- Body of a robot arm's shoulder or elbow joint; 80 a year, with little money for tooling.
- Datum: the joint axis, heights from the open mouth.
- Reducer: 110 mm across, seated at 40; twelve M4 on a 102 circle.
- Shaft seal 32 x 4 from 40.5; bearing 37 x 7, from 45 to 52.
- Stator: 85 across, from 56.5 to 74.5, windings 3.5 beyond each end.
- End plate: 100.4 across, seated at 81, with an 85 x 2 spigot in the stator's bore; three M3 on a 94 circle, at 45, 180 and 315° from the port.
- Cap: 117 across, on a rim tilted 14°, 107 up on the axis; three M3 on a 108.6 circle, at 44, 180 and 316° from the port.
- Arm tube's flange: 113 across, face 66 from the axis, centred 63 up; spigot 88 x 3, twelve M4 on a 101 circle.
- A rubber ring, 115 across, wipes the mouth.
- Bus wires pass from the tube to the room under the cap.
- Peak torque 150 N m from the motor, and up to 350 N m when the brake catches the arm; both also bend the tube's joint. Splashes.

Two crossing cylinders with rooms inside suit a casting, and 80 a year with little tooling money means sand. I use A356 with two cores, then bore the joint's seats on the lathe so that reducer, bearing and stator share one axis.

The barrel is 116 mm outside, to match ring and cap. That leaves 3 mm round the reducer and 7 mm under the cap. Inside the port the cored pocket sets the wall, and a sand core can lie 1 mm off. A pocket that ran in to 57 mm from the axis would leave only 2 mm round the reducer, and 1 mm with the core off, which is too thin. So it stops at 59 mm, which leaves 4 mm, and 3 mm at worst. Round the stator the wall is 15.5 mm, because its top forms the end plate's ledge and holds those threads. The web between reducer and motor carries seal and bearing. Each reducer screw passes on 350 / (12 × 0.051) = 572 N when the brake catches the arm. At a friction of 0.15 that takes 3.8 kN of clamping, nearly all that a class 8.8 M4 gives, so these screws must be class 12.9, tightened to 5 kN.

The side port is 114 mm across, with an 88 mm recess for the spigot over an 84 mm cored pocket, so at least 13 mm of ring remains for the M4 threads. Bending then loads the worst screw with 2 × 350 / (12 × 0.0505) = 1155 N. A 5 mm blend joins port and barrel.

A slot 20 mm wide takes the wires up past the motor. It starts 46 mm from the axis and leaves 3.5 mm of wall beside the stator.

CAD program (FreeCAD, mm):

```python
"""Arm housing."""

from math import radians, tan

import FreeCAD as App
import Part
from FreeCAD import Vector

LEAD = 0.5  # lead-in chamfer
EDGE = 0.3  # lead-in on small pieces
FLOAT = 0.01  # onto the radius of a seat in which a bearing's outer ring slides
PITCH = {3: 0.5, 4: 0.7}
BLEND = 5  # between a housing's barrel and its port
CAP_SCREW_ANGLES = 44, 180, 316  # from the port
PLATE_SCREW_ANGLES = (45, 180, 315)


class Large:
    """Base, shoulder and elbow joint. Z runs from the housing's mouth to the cap; the side port points along X."""

    radius, port_r = 58, 57
    centre = 63  # the axes cross so far from the mouth
    rim, slant = 107, 14  # the cap's seat, on the axis
    top = 126
    cap_circle, cap_screw = 54.3, 3
    pocket_r = 42
    screw, gear_len = 4, 35
    race_z, gear_z = 13, 40
    gear_r = 55  # size 25 strain wave unit
    gear_circle, gear_screws = 51, 12
    bearing_r, bearing_w, seal_r = 18.5, 7, 16
    wall_z, ledge_z, room_r = 52, 81, 51
    stator_r, stack_z = 42.5, (56.5, 74.5)
    plate_circle = 47
    way_x, way_w = 46, 20


TUBE_PORT, TUBE_PILOT_R, TUBE_PILOT = 66, 44, 3  # the port face that takes the upper tube
UPPER_CIRCLE, UPPER_SCREWS = 50.5, 12
OVER = App.Rotation(Vector(1, 0, 0), 180)  # turns a piece over
ALONG_X = App.Rotation(Vector(0, 1, 0), 90)
DRILL_POINT = 0.3  # in diameters


def section(points):
    """The half section of a round piece, as (radius, z) points."""
    corners = [Vector(r, 0, z) for r, z in points]
    return Part.Face(Part.makePolygon(corners + corners[:1]))


def turned(points):
    return section(points).revolve(Vector(0, 0, 0), Vector(0, 0, 1), 360)


def tapped(places, screw, length):
    d = round(screw - PITCH[screw], 2)
    depth = length + 2 * PITCH[screw]
    hole = turned([(0, 0), (screw / 2, 0), (screw / 2, -length), (d / 2, -length),
                   (d / 2, -depth), (0, -depth - DRILL_POINT * d)])
    return [hole.transformed(at.toMatrix()) for at in places]


def rod(at, radius, low, high):
    """A cylinder along the Z of a place."""
    cylinder = Part.makeCylinder(radius, high - low, Vector(0, 0, low))
    return cylinder.transformed(at.toMatrix())


def evenly(count, start=0.0):
    return [start + 360 * k / count for k in range(count)]


def circle_of(radius, z, angles, turn=App.Rotation()):
    return [App.Placement(Vector(0, 0, 0), App.Rotation(Vector(0, 0, 1), angle))
            * App.Placement(Vector(radius, 0, z), turn) for angle in angles]


def tube_frame():
    return App.Placement(Vector(TUBE_PORT, 0, Large.centre), ALONG_X)


def gear_places(s, z):
    return circle_of(s.gear_circle, z, evenly(s.gear_screws, 180 / s.gear_screws), OVER)


def cap_screw_places(s, above):
    """Upright places round the slanted rim."""
    return [App.Placement(Vector(0, 0, at.Base.x * tan(radians(s.slant))), App.Rotation()) * at
            for at in circle_of(s.cap_circle, s.rim + above, CAP_SCREW_ANGLES)]


CAP_SPOT = -0.8
CAP_SPOT_R = 2


def upper_screw_places(z):
    return circle_of(UPPER_CIRCLE, z, evenly(UPPER_SCREWS, 180 / UPPER_SCREWS))


def curved_edges(shape):
    """The edges where two cylinders meet."""
    return [e for e in shape.Edges if type(e.Curve) not in (Part.Line, Part.Circle)]


def housing_skin(s):
    """Barrel and port with their blend, longer than the housing at all three ends."""
    spare = 20
    barrel = rod(App.Placement(Vector(0, 0, 0), App.Rotation(Vector(0, 0, 1), 180)), s.radius, -spare, s.top + spare)
    port = rod(App.Placement(Vector(0, 0, s.centre), ALONG_X), s.port_r, 0, s.centre + spare)
    skin = barrel.fuse(port).removeSplitter()
    return skin.makeFillet(BLEND, curved_edges(skin))


def housing_room(s):
    """The space between the mouth, the slanted rim and the port face."""
    far = 2 * s.radius
    rise = tan(radians(s.slant))
    corners = [Vector(-far, -far, 0), Vector(TUBE_PORT, -far, 0),
               Vector(TUBE_PORT, -far, s.rim + TUBE_PORT * rise), Vector(-far, -far, s.rim - far * rise)]
    return Part.Face(Part.makePolygon(corners + corners[:1])).extrude(Vector(0, 2 * far, 0))


def housing_bore(s):
    """Seats of reducer, shaft seal, front bearing, stator and end plate, from the mouth up."""
    winding_r, seat_r, seat_z = s.stator_r - 1, s.bearing_r + FLOAT, s.wall_z - s.bearing_w
    return [(0, 0), (s.gear_r + LEAD, 0), (s.gear_r, LEAD), (s.gear_r, s.gear_z),
            (s.seal_r + LEAD, s.gear_z), (s.seal_r, s.gear_z + LEAD), (s.seal_r, seat_z),
            (seat_r, seat_z), (seat_r, s.wall_z - LEAD), (seat_r + LEAD, s.wall_z),
            (winding_r, s.wall_z), (winding_r, s.stack_z[0]),
            (s.stator_r, s.stack_z[0]), (s.stator_r, s.ledge_z - LEAD), (s.stator_r + LEAD, s.ledge_z),
            (s.room_r, s.ledge_z), (s.room_r, s.top), (0, s.top)]


def port_pocket(s, reach):
    """The cored room in the port, which stops 1 mm outside the barrel, so that a core 1 mm off still leaves 3 mm round the reducer"""
    core = rod(App.Placement(Vector(0, 0, s.centre), ALONG_X), s.pocket_r, 0, reach)
    barrel = rod(App.Placement(Vector(0, 0, 0), App.Rotation(Vector(0, 0, 1), 180)), s.radius + 1, 0, s.top)
    pocket = core.cut(barrel).removeSplitter()
    return pocket.makeFillet(2.5, curved_edges(pocket))  # ends 0.5 short of the spigot's recess


def cable_way(s):
    """The slot that leads the wires from the port to the room under the cap."""
    low, high = s.centre + s.way_w / 4, s.centre + s.pocket_r - s.way_w / 2 - 1
    x, r = s.way_x, s.way_w / 2
    slot = Part.Wire([
        Part.LineSegment(Vector(x, -r, low), Vector(x, -r, high)).toShape(),
        Part.Arc(Vector(x, -r, high), Vector(x, 0, high + r), Vector(x, r, high)).toShape(),
        Part.LineSegment(Vector(x, r, high), Vector(x, r, low)).toShape(),
        Part.Arc(Vector(x, r, low), Vector(x, 0, low - r), Vector(x, -r, low)).toShape(),
    ])
    return Part.Face(slot).extrude(Vector(s.radius - s.way_x + 3, 0, 0))


def housing_holes(s):
    holes = tapped(gear_places(s, s.gear_z), s.screw, s.race_z + s.gear_len - s.gear_z + 1.5)
    holes += tapped(circle_of(s.plate_circle, s.ledge_z, PLATE_SCREW_ANGLES), s.cap_screw, 6.5)
    holes += tapped(cap_screw_places(s, CAP_SPOT), s.cap_screw, 5.5)
    return holes + tapped([tube_frame() * at for at in upper_screw_places(0)], s.screw, 8.5)


def housing(s):
    part = housing_skin(s).common(housing_room(s))
    part = part.makeChamfer(EDGE, [e for e in part.Edges if abs(e.CenterOfMass.x - TUBE_PORT) < 0.01])
    part = part.cut(rod(tube_frame(), TUBE_PILOT_R, -TUBE_PILOT - 1, 0))
    part = part.cut(port_pocket(s, 2 * s.centre))
    part = part.cut(turned(housing_bore(s)))
    part = part.cut(cable_way(s))
    part = part.cut([rod(at, CAP_SPOT_R, 0, 3) for at in cap_screw_places(s, CAP_SPOT)])
    part = part.cut(housing_holes(s))
    return part.removeSplitter()


result = housing(Large)
Part.show(result)
```
